Two columns of filters stand side by side in a kitchen hood, and this part fills the middle between them so that no fumes slip past. Measure from the centre of the filters' lower front line: up along their 30 degree lean, and back square to it. Side walls are 609.5 to each side, and each column needs a 500 mm bay for 495 mm filters. The front filters reach 44.5 back; caged ones stand from 62 to 110.4 back and up to 342. Their seat drops from 0 to −6 between 51 and 61.5 back. A roof lies 470 up, a rear sheet 132 back, and a rail crosses from 111 to 132 back at 317 to 337 up. From the roof a lip hangs down to 375 up, just in front of the filters, and the hood's upright rear wall meets the seat 112 back. Switches on a box whose sides are 108.3 from centre sit 200 up, 26 and 85.5 back, with rims 38.8 × 31.8 × 1 mm; the filters must slide past those rims.

Two 500 mm bays leave 1219 − 1000 = 219 mm, so this is a channel 219 mm wide with a closed front and two cheeks that guide the filters. It is laser cut from 1.2 mm 304 stainless and folded.

The cheeks lie directly over the switch box. Windows of 40 × 33 mm let the 1 mm rims sink into the 1.2 mm sheet, so only the plungers stand in a filter's way.

A 495 mm filter leaves up to 5 mm open beside it. Behind the cages, each cheek therefore turns outward in a 20 mm flange, 110.7 mm back. It overlaps a cage by at least 15 mm and leaves no straight path. But it starts only 10 mm up, so at a cage's foot a slot up to 5 mm wide and 16 mm high stays open. Fumes can slip through it and rise between the flange and the rear wall, 8 mm behind, so the part as drawn misses the brief. The flange must start at −4 instead and be 320 mm long, so that its top stays at 316. It then still clears the wall by 0.9 mm, and only that clearance and a slot 2 mm high are left at the foot.

The cheeks are 130 mm deep at the top, cut back to 108 mm below the rail's upper edge, and their feet follow the stepped seat. A weep notch 12 mm wide and 4 mm high at the foot of the front lets grease out.

The model, in OpenSCAD:

```openscad
// Divider, in its place in the hood: x from the hood's middle, y back from its front, z up from the floor.

$fn = 96;

T = 1.2;
R = 1.5;  // inside radius on the brake
BEND = R + T;
LIP = 20;  // return flanges
HALF = 609.5;  // inner faces of the side housings
RACK_Y = 1118;  // lower front edge of the baffles
RACK_Z = 1995;
LEAN = 30;
FILTER_T = 44.5;
BAY_W = 500;  // a bay takes filters up to 19 5/8 in wide
FILTER_PLAY = 1.5;
CAGE_GRIP = 16;  // the cage's finger ledges
SLOT_U = 470;
HOOK_U = 318;
CAGE_U = -6;
RETAINER_N = 132;
DIVIDER = HALF - BAY_W;
CAGE_N = FILTER_T + FILTER_PLAY + CAGE_GRIP;
RAIL_N = CAGE_N + T + FILTER_T + 3;  // the cage's hook has 3 mm of play on its rail
SWITCH_U = 200;
SWITCH_CUT = [34, 28];

// The divider is drawn upright: x across the rack, y square to the filters (n), z up along them (u).
TREADS = [[CAGE_N - 0.5, CAGE_U], [CAGE_N - 0.5 + CAGE_U / tan(LEAN), 0], [-0.5, 0]];

SEAT_U = 10;  // foot and length of the flanges that close the gaps beside the filters
SEAT_L = 306;

deep = RETAINER_N - 2;
foot = CAGE_U + 0.3;
length = SLOT_U - 2 - foot;

function arc(centre, r, from, to) = [
    for (i = [0 : $fn / 4])
        let (a = from + (to - from) * i / ($fn / 4))
        centre + r * [cos(a), sin(a)]
];

// A cutter with an (n, u) outline, over the divider's whole width.
module cut_across() {
    rotate([90, 0, 90])
        linear_extrude(2 * (DIVIDER + LIP), center = true)
            children();
}

module rounded_rect(size, r) {
    offset(r = r)
        square([size[0] - 2 * r, size[1] - 2 * r], center = true);
}

// Block with its two front corners rounded
module channel_outline(half_width, front, back, r) {
    hull() {
        for (side = [-1, 1])
            translate([side * (half_width - r), front + r])
                circle(r);
        translate([-half_width, back - 1])
            square([2 * half_width, 1]);
    }
}

// folded channel
module channel() {
    difference() {
        translate([0, 0, foot])
            linear_extrude(length)
                difference() {
                    channel_outline(DIVIDER, 0, deep, BEND);
                    channel_outline(DIVIDER - T, T, T + deep, R);
                }

        cut_across()
            polygon(concat(TREADS, [[-0.5, CAGE_U]]));

        cut_across()
            polygon([
                [RAIL_N - BEND, CAGE_U],
                [deep + 1, CAGE_U],
                [deep + 1, HOOK_U + 20],
                [RAIL_N - BEND, HOOK_U + 20]
            ]);
    }
}

module flange() {
    bend_centre = [DIVIDER + R, -R];
    translate([0, RAIL_N, SEAT_U])
        linear_extrude(SEAT_L)
            polygon(concat(
                [[DIVIDER, -2 * BEND]],
                arc(bend_centre, R, 180, 90),
                [[DIVIDER + LIP, 0], [DIVIDER + LIP, T]],
                arc(bend_centre, BEND, 90, 180),
                [[DIVIDER - T, -2 * BEND]]
            ));
}

// switch windows, through both sides
module windows() {
    cut_across()
        for (n = [26, CAGE_N + T + FILTER_T / 2])
            translate([n, SWITCH_U])
                rounded_rect([SWITCH_CUT[1] + 5, SWITCH_CUT[0] + 6], 2);
}

module weep_hole() {
    rotate([90, 0, 0])
        linear_extrude(8, center = true)
            rounded_rect([12, 8], 2);
}

module divider() {
    difference() {
        union() {
            channel();
            flange();
            mirror([1, 0, 0]) flange();
        }
        windows();
        weep_hole();
    }
}

// lean its top forward and set it in the rack
translate([0, RACK_Y, RACK_Z])
    rotate([LEAN, 0, 0])
        divider();
```
